Each robot wrist has two of these small shafts, 6,000 a year, which carry a bevel gear at one end and a driven or driving wheel at the other, at up to 8,333 rpm and about 0.4 N m. Distances run from the point where the two gear axes cross: the gear has a web from 7.5 to 9.5 mm, with a 3.4 mm hole, for the head of an M3 screw to bear on, then a D-shaped bore of 5.64 mm with its flat 2.32 mm off centre from 9.5 to 13 mm, then a round 6.5 mm bore to 16.7 mm, and a shim behind it; two bearings, 8 mm bore and 5 mm wide, lie at 17 to 22 and 40 to 45 mm with a spacer between their inner rings, and the wheel has an 8 mm bore with a flat 3.3 mm off centre from 47 to 56 mm. The gear is set by changing the shim, and the shaft runs in grease or oil.

Gear, shim, bearings and spacer should clamp as one stack, so the shaft has a 10.4 mm collar at 45 to 47 mm and an M3 thread in the gear end. The screw pulls the gear against the shim, and the force runs through inner rings and spacer to the collar, past the balls.

The bearing seat is 8.006 mm, a light press. Ahead of it the shaft steps down to a 6.5 mm pilot that centres the gear, and then to 5.6 mm with a milled flat that drives it. Flat and thread leave at least a 4.6 mm round with 3 mm bored out, which at 0.4 N m sees 16Td/π(d⁴ - 3⁴) = 26 MPa, so plain C45 is enough.

The wheel end slides into its 8 mm bore with 0.03 mm of play. It has its own flat and a second M3 thread. The shaft is turned from bar and blackened.

The part in CadQuery (millimetres):

```python
"""Bevel shaft."""

import cadquery as cq

PITCH = {3: 0.5, 4: 0.7, 5: 0.8, 6: 1, 8: 1.25, 10: 1.5, 12: 1.75}
FIT = 0.03
K5 = {8: 0.006}
BEVEL_FRONT = 7.5
BEVEL_BACK = 17
SHAFT_SPAN = 45
BELT_X = 47
PULLEY_L = 9
MOTOR_SHAFT = 8
SHAFT_BEARING = (8, 16, 5)


def tap_tool(d, depth):
    """A tapped hole down from the origin, with the run-out of its core drill."""
    thread = cq.Workplane("XY").circle(d / 2).extrude(-depth)
    core = cq.Workplane("XY").circle((d - PITCH[d]) / 2).extrude(-(depth + 2 * PITCH[d]))
    return thread.union(core)


def shaft_r(d):
    """The radius of what slides into a bore of size d."""
    return (d - FIT) / 2


def seat_r(d):
    """The radius of a seat on which a bearing of bore d is pressed."""
    return (d + K5[d]) / 2


GEAR_BORE = 6.5
GEAR_SEAT = 13
GEAR_DRIVE = 5.6
GEAR_FLAT = 2.3
GEAR_WEB = 2
SHAFT_FLAT = 3.3
BEVEL_TIP = BEVEL_FRONT + GEAR_WEB + 0.3
SHAFT_END = BELT_X + PULLEY_L
BEVEL_SHAFT_PROFILE = [
    (0, BEVEL_TIP),
    (GEAR_DRIVE / 2 - 0.3, BEVEL_TIP),
    (GEAR_DRIVE / 2, BEVEL_TIP + 0.3),
    (GEAR_DRIVE / 2, GEAR_SEAT + 0.5),
    (shaft_r(GEAR_BORE), GEAR_SEAT + 1),
    (shaft_r(GEAR_BORE), BEVEL_BACK + 0.5),
    (seat_r(SHAFT_BEARING[0]) - 0.3, BEVEL_BACK + 0.5),
    (seat_r(SHAFT_BEARING[0]), BEVEL_BACK + 0.8),
    (seat_r(SHAFT_BEARING[0]), SHAFT_SPAN),
    (5.2, SHAFT_SPAN),
    (5.2, BELT_X),
    (shaft_r(MOTOR_SHAFT), BELT_X),
    (shaft_r(MOTOR_SHAFT), SHAFT_END - 0.4),
    (shaft_r(MOTOR_SHAFT) - 0.4, SHAFT_END),
    (0, SHAFT_END),
]
BEVEL_SHAFT_FLATS = [(GEAR_FLAT, BEVEL_TIP, GEAR_SEAT + 0.4), (SHAFT_FLAT, BELT_X, SHAFT_END)]

shaft = cq.Workplane("XZ").polyline(BEVEL_SHAFT_PROFILE).close().revolve(360, (0, 0), (0, 1))

for flat, start, end in BEVEL_SHAFT_FLATS:
    shaft = shaft.cut(
        cq.Workplane("XY")
        .box(6 - flat, 12, end - start, centered=(False, True, False))
        .translate((flat, 0, start))
    )

gear_screw = tap_tool(3, 7).rotate((0, 0, 0), (1, 0, 0), 180).translate((0, 0, BEVEL_TIP))
end_screw = tap_tool(3, 6).translate((0, 0, SHAFT_END))

result = shaft.cut(gear_screw).cut(end_screw)
```
